Our receptionist's head is a 204 mm ball, cut flat 80 mm from its centre. The flat is 126 mm across with a 110 mm opening, and that flat is your datum. The head is two shells, parted across the flat 17 mm behind its centre (y = 17, with +y to the rear); the cap stays on the front one, and the rear one must still come off backwards. Design the domed cap that closes it; it is a visible, coloured surface, and people will pat it.

The cap also carries the microphone board, which goes in from below before the cap is fitted. The board is 76 mm across and 1.6 thick, with two 2.4 mm holes at (0, ±32). Six microphones, 3 mm high, stand on its upper side on a radius of 28, the first 30° from the line through these holes and the rest every 60°. Each must hear only through its own opening, sealed by a foam ring of 3 × 6 mm, 2 thick, squeezed by about 30 %. Leads leave downwards. We build 100 heads a year.

The sound ducts would draw straight out of a mould, but the foot inside the rim juts 3.5 mm in under the dome and would need a collapsing core. For 100 caps a year that doesn't pay, so the cap is printed in PA12 powder, then sanded and painted.

It is a spherical dome, 126 mm across and 31 mm high, with a 2 mm wall. The rim ends in an upright land 1 mm high, because a dome running out to nothing would leave a knife edge that chips. Inside the rim a foot widens the bonding face to about 7 mm, all of it on the head's flat. Glue goes only on the front shell, about 60% of the way round; behind y = 17 the foot rests dry on the rear shell, so that this still comes off.

The board hangs from two 6 mm posts with 1.7 mm holes for 2.2 mm tapping screws. That puts its upper face 15.1 mm above the flat. Each microphone has a 3 mm port through the dome, which continues down in a tube of 7 mm, just wider than the foam ring. The tubes end 4.4 mm above the board: 3 mm for the microphone and 1.4 mm for the squeezed foam.

CAD program (OpenSCAD, mm):

```openscad
// Crown. Each microphone has a port and a duct of its own.

$fn = 96;
DOME_FN = 128;
eps = 0.01;

BOARD_T = 1.6;
CROWN_R = 63;
CROWN_H = 31;
CROWN_LAND = 1; // the dome's rim ends in an upright land, not in a knife edge
MIC_HOLES = [[0, -32], [0, 32]];
MIC_R = 28;
MIC_PORT = 3;
MIC_Z = 13.5;
MIC_H = 3;
MIC_SEAL_FITTED = 1.4;

function polar(r, angles) = [for (a = angles) [r * sin(a), -r * cos(a)]];

MICS = polar(MIC_R, [30:60:330]);

rise = CROWN_H - CROWN_LAND;
board = MIC_Z + BOARD_T;
r = (pow(CROWN_R, 2) + pow(rise, 2)) / 2 / rise;

module pegs(places, d, start, end) {
    for (p = places)
        translate([p[0], p[1], start])
            cylinder(d = d, h = end - start);
}

// The dome's circle, inset from its outer skin
module dome_circle(inset = 0) {
    translate([0, CROWN_H - r])
        circle(r - inset, $fn = DOME_FN);
}

module shell() {
    rotate_extrude($fn = DOME_FN) {
        intersection() {
            difference() {
                dome_circle();
                dome_circle(2);
            }
            square([CROWN_R, CROWN_H + 1]);
        }
        polygon([
            [CROWN_R - 7, 0],
            [CROWN_R - 1, 0],
            [CROWN_R - 2.5, 2],
            [CROWN_R - 7, 2]
        ]);
    }
}

// The ducts end inside the dome's wall
module ducts() {
    intersection() {
        union() {
            pegs(MICS, MIC_PORT + 4, board + MIC_H + MIC_SEAL_FITTED, CROWN_H);
            pegs(MIC_HOLES, 6, board, CROWN_H);
        }
        rotate_extrude($fn = DOME_FN)
            intersection() {
                dome_circle(1);
                square([CROWN_R - 7, CROWN_H]);
            }
    }
}

module crown() {
    difference() {
        union() {
            shell();
            ducts();
        }
        pegs(MICS, MIC_PORT, board, CROWN_H);
        pegs(MIC_HOLES, 1.7, board - eps, board + 6);
    }
}

crown();
```
